A hand ring at the eye end of a surveying telescope. Turning it moves a threaded nut inside, which focuses the image.

- Datum: the telescope body's rear shoulder; toward the eye is positive.
- The body has a round land, 53 mm across, from 0 to 3 mm, for the ring to turn on.
- Nut: M50 x 1.5 outside, 5 mm long, moving between 0 and 10 mm.
- The rear plate starts at 10 mm: 53 mm across for 2 mm, then 56.8 mm to its face at 13 mm.
- A lip seal at each end sits on a 53 mm diameter and wipes a 57 mm bore.
- The frame's uprights stand 35 mm from the axis on both sides.
- The nut pushes back with up to about 7 N.
- Gloved fingers, rain, IP65, -20 to +50 °C. 3,000 a year.

One turned ring of 6061 aluminium combines grip, bearing, thread and both seal bores, so all of them share an axis. It is anodised black for wear and weather.

It is 64 mm across, 3 mm clear of each upright. Twenty flutes, 0.9 mm deep, give gloves a hold; tumbling breaks their edges.

Inside, a 53.1 mm bore turns on the body's land. A 57 mm bore at each end takes a seal, which is to keep water off the thread. The front one needs a shorter lip: at 1.7 mm from its heel the lip ends at 0.1 mm, level with the ring's edge, and rubs on the chamfer's corner instead of the bore. The seal's designer is asked to make it 1.3 mm, so that it ends at 0.5 mm; the rear seal is the same piece, and its lip stays within its bore too. The front bore's chamfer is only 0.1 mm. With the ring floated fully back the bore then starts at 0.3 mm, so the shorter lip stays on it; with the 0.3 mm chamfer of the other edges it would start at 0.5 mm, just where the lip ends.

The M50 x 1.5 thread runs from 3 to 9.9 mm. The ring is caught between the land's end and the rear plate with 0.1 mm of float, so it needs no retainer. With the nut fully forward less than 2 mm of thread is engaged. That is little, but the load is just a few newtons.

The thinnest wall is 2.6 mm, between a flute and the rear seal bore.

CAD program (CadQuery, mm):

```python
"""Focus ring. z runs toward the eye from the telescope's middle; the body's rear shoulder, the datum, is at z = 45."""

import cadquery as cq

TAIL_Y = 45
FOCUS_THREAD = 50
FOCUS_D = 64
REAR_PLATE_Y = 55
REAR_PLATE_D = 57
GLAND_D = 53
GLAND = 3
RING_PLAY = 0.1
FOCUS_SEAL_LEG = 1.7
FOCUS_MOUTH = 0.1  # the front bore's chamfer, so small that the seal's lip stays on the bore
FOCUS_SEAL_HEEL = TAIL_Y + FOCUS_SEAL_LEG + 0.1
chamfer = 0.3
front, back = TAIL_Y + 0.1, 57.5
gland_bore = GLAND_D + RING_PLAY

# (diameter, z) along the stepped profile, with its outer corners chamfered
outside = [
    (FOCUS_D - 2 * chamfer, front),
    (FOCUS_D, front + chamfer),
    (FOCUS_D, back - chamfer),
    (FOCUS_D - 2 * chamfer, back),
]
inside = [
    (REAR_PLATE_D + 2 * FOCUS_MOUTH, front),
    (REAR_PLATE_D, front + FOCUS_MOUTH),
    (REAR_PLATE_D, FOCUS_SEAL_HEEL + 0.1),
    (gland_bore + 2 * chamfer, FOCUS_SEAL_HEEL + 0.1),
    (gland_bore, FOCUS_SEAL_HEEL + 0.1 + chamfer),
    (gland_bore, TAIL_Y + GLAND),
    (FOCUS_THREAD + 2 * chamfer, TAIL_Y + GLAND),
    (FOCUS_THREAD, TAIL_Y + GLAND + chamfer),
    (FOCUS_THREAD, REAR_PLATE_Y - 0.1 - chamfer),
    (FOCUS_THREAD + 2 * chamfer, REAR_PLATE_Y - 0.1),
    (REAR_PLATE_D, REAR_PLATE_Y - 0.1),
    (REAR_PLATE_D, back - chamfer),
    (REAR_PLATE_D + 2 * chamfer, back),
]
count, cutter, deep, low = 20, 10, 0.9, TAIL_Y + 3.5

knob = (
    cq.Workplane("XZ")
    .polyline([(d / 2, z) for d, z in outside + inside[::-1]])
    .close()
    .revolve(360, (0, 0), (0, 1))
)
flutes = (
    cq.Workplane("XY", origin=(0, 0, low))
    .polarArray((FOCUS_D + cutter) / 2 - deep, 0, 360, count)
    .circle(cutter / 2)
    .extrude(20)
)

result = knob.cut(flutes)
```
